A toy robot's hand picks up things of 5 g when a child presses a button on the forearm, and this is its moving jaw. Measure from the middle of the wrist, x toward the button and z upward. The jaw turns on a 2 mm pin at (-5.5, 4), between posts 7.3 mm apart. A fork, 3 mm thick and in the middle of that gap, has an upright slot 3.6 wide centred at (-4.2, 9.9); it moves 2.6 mm toward -x and pushes with 10 N at most. The fixed fingers curl round a hollow whose inner edge lies at (4.6, -13.8), and the jaw should close onto it. At rest the hand stands open. Used indoors and dropped often; 100,000 pieces a year.

The fork's short stroke has to become a wide bite. The slot lies 6 mm from the pin, so 2.6 mm of travel turns the jaw 25 degrees. The tip, about 21 mm below the pin, then swings from beside the hand to about (4.5, -14), at the edge of the hollow.

A 3.4 mm knob runs in the 3.6 slot, on a lever 2.6 wide and 4.7 deep. At 10 N its root sees about 10 x 3.7 / (4.7 x 2.6² / 6) = 7 MPa, which is little for ABS.

The jaw is 7.0 thick, which leaves 0.3 between the posts. Its bore is 2.2 for the 2 mm pin. It is hollowed from the back and keeps a 1.5 mm face, so the thick shape does not sink as it cools. A raised knuckle decorates the front.

Injection moulding gives jaw, lever and knob in one piece. Everything draws along the pin, so a plain two-part tool will do.

The part in FreeCAD (millimetres):

```python
"""Claw thumb, drawn lying down: from the middle of the wrist, X is the brief's x and Y its z; Z runs along the pin toward the front, from mid-thickness.

thumb_pivot and thumb_knob are given from the elbow, 43.4 above the wrist, and are brought to the wrist before they are used."""

import math
import FreeCAD as App
import Part
from FreeCAD import Vector

wall = 1.5
play = 0.1
slim = 0.7
pin_d = 2
wrist_z = -43.4
slider_t = 3
thumb = [(-8.1, 6.2, 2.4), (-8.6, -1.5), (-11.8, -8.4, 1), (-6.4, -17.4, 0.7), (-3.95, -16.45, 0.7), (-3, -14.2, 0.7), (-5.2, -8), (-3.2, -3), (-2.9, 6.2, 2.4)]
thumb_knuckle = (-8.6, -8.6, 4)
thumb_room = [(-7.2, 0.4), (-7.3, -1.8), (-10.2, -8.3), (-5.9, -15.2), (-4.7, -14.3), (-6.7, -8), (-4.6, -2.7), (-4.5, 0.4)]
thumb_t, thumb_pivot, thumb_lever, thumb_knob_d, thumb_swing = 7, (-5.5, wrist_z + 4), 6, 3.4, 25


def oblong(x0, x1, y0, y1, r=0):
    return [(x0, y0, r), (x1, y0, r), (x1, y1, r), (x0, y1, r)]


def corners(points):
    """Each corner with its radius and the ways into and out of it."""
    spots = [Vector(p[0], p[1], 0) for p in points]
    for k, p in enumerate(spots):
        yield p, (*points[k], 0)[2], (p - spots[k - 1]).normalize(), (spots[(k + 1) % len(spots)] - p).normalize()


def grown(points, by):
    """The outline moved outward."""
    hand_of = math.copysign(1, sum(a[0] * b[1] - b[0] * a[1] for a, b in zip(points, points[1:] + points[:1])))
    out = []
    for p, r, u, v in corners(points):
        q = p + Vector(u.y + v.y, -u.x - v.x, 0) * (hand_of * by / (1 + u.dot(v)))
        out.append((q.x, q.y, r and max(r + by * hand_of * math.copysign(1, u.cross(v).z), 0.2)))
    return out


def contour(points, z=0):
    """The outline as a closed wire of lines and corner arcs."""
    stops = []
    for p, r, u, v in corners(points):
        p, turn = p + Vector(0, 0, z), u.getAngle(v) / 2
        if r:
            reach = r * math.tan(turn)
            stops.append([p - u * reach, p + (v - u).normalize() * (r * (1 / math.cos(turn) - 1)), p + v * reach])
        else:
            stops.append([p])
    edges = []
    for here, then in zip(stops, stops[1:] + stops[:1]):
        if len(here) > 1:
            edges.append(Part.Arc(*here).toShape())
        edges.append(Part.LineSegment(here[-1], then[0]).toShape())
    return Part.Wire(edges)


def prism(points, z0, z1, draft=1.0):
    """The outline at z0, drawn to z1 and narrowing by the draft (widening, if that is negative)."""
    far = grown(points, -abs(z1 - z0) * math.tan(math.radians(draft)))
    return Part.makeLoft([contour(points, z0), contour(far, z1)], True, True)


def post(at, d, z0, z1, draft=0.0):
    """A round post or hole, d across at z0."""
    seat, length = Vector(*at, z0), z1 - z0
    if draft:
        return Part.makeCone(d / 2, d / 2 - length * math.tan(math.radians(draft)), length, seat)
    return Part.makeCylinder(d / 2, length, seat)


def polar(r, degrees, centre=(0, 0)):
    return (centre[0] + r * math.cos(math.radians(degrees)), centre[1] + r * math.sin(math.radians(degrees)))


thumb_knob = polar(thumb_lever, 90 - thumb_swing / 2, thumb_pivot)

pivot, knob, back = (thumb_pivot[0], thumb_pivot[1] - wrist_z), (thumb_knob[0], thumb_knob[1] - wrist_z), -thumb_t / 2

jaw = prism(thumb, back, -back, 1.5)
jaw = jaw.fuse(post(thumb_knuckle[:2], thumb_knuckle[2], -back, 0.6 - back, 20))

lever = prism(oblong(-1.3, 1.3, 1, thumb_lever), back, slider_t / 2 - 0.3, slim)
lever.Placement = App.Placement(Vector(*pivot, 0), App.Rotation(Vector(0, 0, 1), -thumb_swing / 2))
lever = lever.fuse(post(knob, thumb_knob_d, back, slider_t / 2, slim))
jaw = jaw.fuse(lever).removeSplitter()

jaw = jaw.cut(prism(thumb_room, back, -back - wall, 1))
jaw = jaw.cut(post(pivot, pin_d + 2 * play, back, -back))

result = jaw
Part.show(result)
```
